- Covers the wiring pocket in the side of a round pump body, so that hands and tools cannot reach the live motor leads.
- Heights are measured from the body's underside, widths from the pocket's centre line.
- Body: 234 mm diameter, bare aluminium, earthed. The pocket is 48 mm wide and 88 mm high, and open at the bottom.
- Four M3 threads point outward in the body, 16° to each side, at heights of 17.5 and 60.5 mm.
- A rubber cable band crosses the pocket from 76 to 90 mm, flush with the body.
- Room: the body flares out from 99 mm upward, another plate begins at 0, and a gas port begins 50 mm to one side.
- Loads: hands and knocks only, in rooms at 5–40 °C.
- It comes off for service of the leads.
- Yearly number: 600.

A flat cover would stand off a round body, so this one is curved to 117 mm inside radius and lies on both body and band. It has a single curve, so it can be laser-cut flat, holes included, and then rolled. At 600 a year that saves a press tool. Aluminium 5052-H32 takes the rolling, and 1.52 mm is enough against hands once the sheet is curved and held by four screws.

The plate is 74 mm wide and overlaps the pocket by 13 mm on each side, where the screws sit. It widens to 92 mm where the band passes, and still clears the gas port.

The lower edge starts at 0.5 mm, so it does not rest on the plate below. The upper edge, at 95.5 mm, covers the pocket by 7.5 mm and ends 3.5 mm under the flare. The 3.4 mm holes give the M3 screws some play. After tumbling, the plate is powder-coated on the outside only. Its back is masked and stays bare, so that the screws clamp it metal to metal on the earthed body. Coated all over, it could be insulated from the body, and a chafed lead could make it live.

CAD program (CadQuery, mm):

```python
"""Cover plate."""

import cadquery as cq

BODY_R = 117
BAND_Z = 76
BAND_H = 14
COVER_T, COVER_W, COVER_H, COVER_SCREW_A, COVER_SCREW_Z = 1.52, 74, 95.5, 16, (17.5, 60.5)

COVER_EDGE = [(COVER_W / 2, 0.5), (COVER_W / 2, BAND_Z - 6), (COVER_W / 2 + 5, BAND_Z), (COVER_W / 2 + 9, BAND_Z),
              (COVER_W / 2 + 9, BAND_Z + BAND_H), (COVER_W / 2 + 5, BAND_Z + BAND_H), (COVER_W / 2, COVER_H)]
COVER_OUTLINE = COVER_EDGE + [(-y, z) for y, z in reversed(COVER_EDGE)]

# The half turn keeps the cylinder's seam away from the plate
body = (
    cq.Workplane("XY")
    .circle(BODY_R)
    .extrude(1.5 * COVER_H, both=True)
    .rotate((0, 0, 0), (0, 0, 1), 180)
)
former = cq.Workplane("YZ").polyline(COVER_OUTLINE).close().extrude(BODY_R + 1).intersect(body)
plate = cq.Workplane(obj=former.faces("%CYLINDER").val().thicken(COVER_T))

screw_holes = (
    cq.Workplane("YZ", origin=(BODY_R - 1, 0, 0))
    .pushPoints([(0, z) for z in COVER_SCREW_Z])
    .circle(3.4 / 2)
    .extrude(4)
)
for side in (-1, 1):
    plate = plate.cut(screw_holes.rotate((0, 0, 0), (0, 0, 1), side * COVER_SCREW_A))

result = plate
```
